In the floor of a cabinet's mains bay, this part closes the opening and holds the gland of the supply cable, whose weight and tugs it takes while the cable is laid. From the middle of the opening, ledges on all four sides end 87 mm to the left and right and 157 to the front and rear, the frame's edges above them leave 224 x 344 mm free, and pilot holes for 5.5 tapping screws lie in the side ledges at (±98, ±119) and (±98, ±15). The cable rises at (50, 20), seen from above, through an M50 gland, whose lock nut under the floor is 60 across flats, and the air below is dusty but dry. The cabinet is to be IP54.

The part has to drop in from above and rest on all four ledges. At 218 x 342 it has 3 mm of play at the sides and 1 mm at front and rear, and overlaps the side ledges by 22 mm.

I cut it by laser from 1.5 mm galvanised steel, which needs no paint inside the plinth. The front and rear edges are folded up by 12 mm; they keep these two edges straight across the bay. The gland lies 151 mm from the nearer fold, so there the flat sheet itself carries the cable's pull, mostly to the side ledge that begins 37 mm from the gland's axis.

The gland hole is 50.3 for the M50 thread. The nut's corners reach 85 mm from the middle and so just miss the ledge at 87. Four 6.2 holes take the tapping screws with some play. Bare sheets with screws up to 238 mm apart don't keep the dust out as IP54 asks. So before the plate is screwed down, I have a bead of polyurethane sealant laid on all four ledges. It also fills the 1 mm gaps between them at the corners and the four pilot holes at (±98, ±15), which take no screw. The sealant glues the plate down, and has to be cut before the plate comes out again.

CAD program (FreeCAD, mm):

```python
"""Gland plate."""

import FreeCAD as App
import Part
from FreeCAD import Vector

BAY_WIDTH = 350
FRAME_D = 464  # 500 over doors and rear panel
INSET = 3  # of a frame from the edge of its bay
SHEET = 1.5
BEND_R = {1: 1, SHEET: 2, 2: 2, 3: 3, 4: 4, 5: 5}  # inside radius for each thickness
POST_D = 60
MEMBER_W = 60
LEDGE_ROW = 74
CLEAR = 6.2
FLOOR_LIP = 12
FLOOR_YS = (113, 247, 351)  # screw rows from the frame's front; only the first is used here, and mirrored to the rear
GLAND_AT = (50, 20)
GLAND_D = 50
BOTH = (-1, 1)


def holes(points, d, start, end):
    return [Part.makeCylinder(d / 2, end - start, Vector(x, y, start)) for x, y in points]


def rounded_block(w, height, z, start, end, radius):
    """Block along X, centred on Y, with its two lower long edges rounded."""
    block = Part.makeBox(end - start, w, height, Vector(start, -w / 2, z))
    edges = [e for e in block.Edges if e.BoundBox.ZMax < z + 0.01 and e.BoundBox.YLength < 0.01]
    return block.makeFillet(radius, edges)


def channel(w, depth, t, start, end):
    """Sheet t thick, folded up along both sides."""
    outside = rounded_block(w, depth, 0, start, end, BEND_R[t] + t)
    inside = rounded_block(w - 2 * t, depth, t, start - 1, end + 1, BEND_R[t])
    return outside.cut(inside)


def half(width):
    return width / 2 - INSET


GLAND_PLATE_SCREWS = [(i * (half(BAY_WIDTH) - LEDGE_ROW), k * (FRAME_D / 2 - FLOOR_YS[0])) for i in BOTH for k in BOTH]

reach = half(BAY_WIDTH) - MEMBER_W - 3
part = channel(FRAME_D - 2 * POST_D - 2, FLOOR_LIP, SHEET, -reach, reach)  # laid in polyurethane sealant on all four ledges
part = part.cut(holes(GLAND_PLATE_SCREWS, CLEAR, 0, SHEET))
part = part.cut(holes([GLAND_AT], GLAND_D + 0.3, 0, SHEET))  # gland hole M50

result = part
Part.show(result)
```
